Needed: a top cover for the nose of a small tracked robot, which also braces the frame there. Distances run rearward from the first road axle.

- It sits between two side plates with inner faces 132 mm apart, its top 1 mm below their edges.
- Two M3 screws come through each side plate, at 18 and 46 mm, 10 mm below the cover's top face. They are driven from outside; no tool reaches behind them.
- Each track may push its side plate sideways with 22 N.
- Two adhesive lead clips, 12 mm across and 10 mm long, stick to the underside at 32 mm, 56 mm each side of the middle.
- Warm air from the user's electronics must escape.
- 2,000 a year, for indoor use by pupils.

Bracing two plates and covering the gap between them is one job for a channel. I take 2 mm aluminium 5052-H32, laser cut, with both sides bent down 15 mm, and anodise it.

The flanges hold self-clinching M3 nuts, so the screws need no tool inside. Their holes sit 3.9 mm clear of the bend and can be laser cut before bending.

Seven slots, 3 mm wide and 34 to 46 mm long, let warm air out. They lie in rows at 0, 12.5 and 45 mm. That leaves a band of almost 30 mm without slots, where the lead clips find a whole surface to stick to.

The panel is 66 mm long. Its corners are clipped ahead of and behind the flanges, so that the bends end cleanly.

The model, in CadQuery:

```python
"""Bonnet."""

import math

import cadquery as cq

SHEET = 2
BEND_R = 2
INNER = 66  # centre line to the inner face of a side plate
FLAT = INNER - SHEET - BEND_R  # half the bonnet's flat width, between its bends
CLINCH_HOLE = 4.2
SLOT_W = 3
BONNET_FRONT, BONNET_REAR, BONNET_CORNER = -5.5, 60.5, 5
BONNET_FLANGE, BONNET_FLANGE_H, BONNET_RAKE = (1, 55), 15, 8
BONNET_SCREWS, BONNET_SCREW_DROP = (18, 46), 10
BONNET_SLOTS = [(-42, 0, 34), (0, 0, 37), (42, 0, 34), (-31, 12.5, 46), (31, 12.5, 46), (-31, 45, 46), (31, 45, 46)]
FLANGE_R = 2


def cut_slots(panel, slots, width=SLOT_W):
    """Cuts slots (x, y, length) along x out of the panel."""
    for x, y, length in slots:
        panel = panel.pushPoints([(x, y)]).slot2D(length, width).cutBlind(-SHEET)
    return panel


def bend(x, z, span):
    """A right-angle bend about (x, z), from the top of the plate out to its side, along the span in y."""
    outer = BEND_R + SHEET
    c = math.sqrt(0.5)
    return (
        cq.Workplane("XZ", origin=(0, span[0], 0))
        .moveTo(x, z + BEND_R)
        .lineTo(x, z + outer)
        .threePointArc((x + outer * c, z + outer * c), (x + outer, z))
        .lineTo(x + BEND_R, z)
        .threePointArc((x + BEND_R * c, z + BEND_R * c), (x, z + BEND_R))
        .close()
        .extrude(-(span[1] - span[0]))
    )


def cross_flange(plane, span, height, screws, drop, rake=0):
    """A cross plate's flange: x from the end of its bend; height and drop count from the plate's outer face."""
    reach = height - SHEET - BEND_R
    return (
        cq.Workplane(plane)
        .polyline([(0, span[0]), (reach, span[0] + rake), (reach, span[1]), (0, span[1])])
        .close()
        .extrude(-SHEET)
        .edges("|X")
        .edges("<Z")
        .fillet(FLANGE_R)
        .pushPoints([(drop - SHEET - BEND_R, y) for y in screws])
        .hole(CLINCH_HOLE)
    )


def clipped_panel(front, rear, span, corner):
    """The flat of the bonnet: full width along the flanges, with clipped corners beyond them."""
    half = [(FLAT - corner, front), (FLAT, span[0]), (FLAT, span[1]), (FLAT - corner, rear)]
    return (
        cq.Workplane("XY")
        .polyline(half + [(-x, y) for x, y in half[::-1]])
        .close()
        .extrude(-SHEET)
        .edges("|Z")
        .edges("<Y or >Y")
        .fillet(corner)
    )


face = cut_slots(clipped_panel(BONNET_FRONT, BONNET_REAR, BONNET_FLANGE, BONNET_CORNER), BONNET_SLOTS)

flange_plane = cq.Plane(origin=(INNER, 0, -(SHEET + BEND_R)), xDir=(0, 0, -1), normal=(1, 0, 0))
flange = cross_flange(flange_plane, BONNET_FLANGE, BONNET_FLANGE_H, BONNET_SCREWS, BONNET_SCREW_DROP, BONNET_RAKE)
side = bend(FLAT, -(SHEET + BEND_R), BONNET_FLANGE).union(flange)

result = face.union(side).union(side.mirror("YZ"))
```
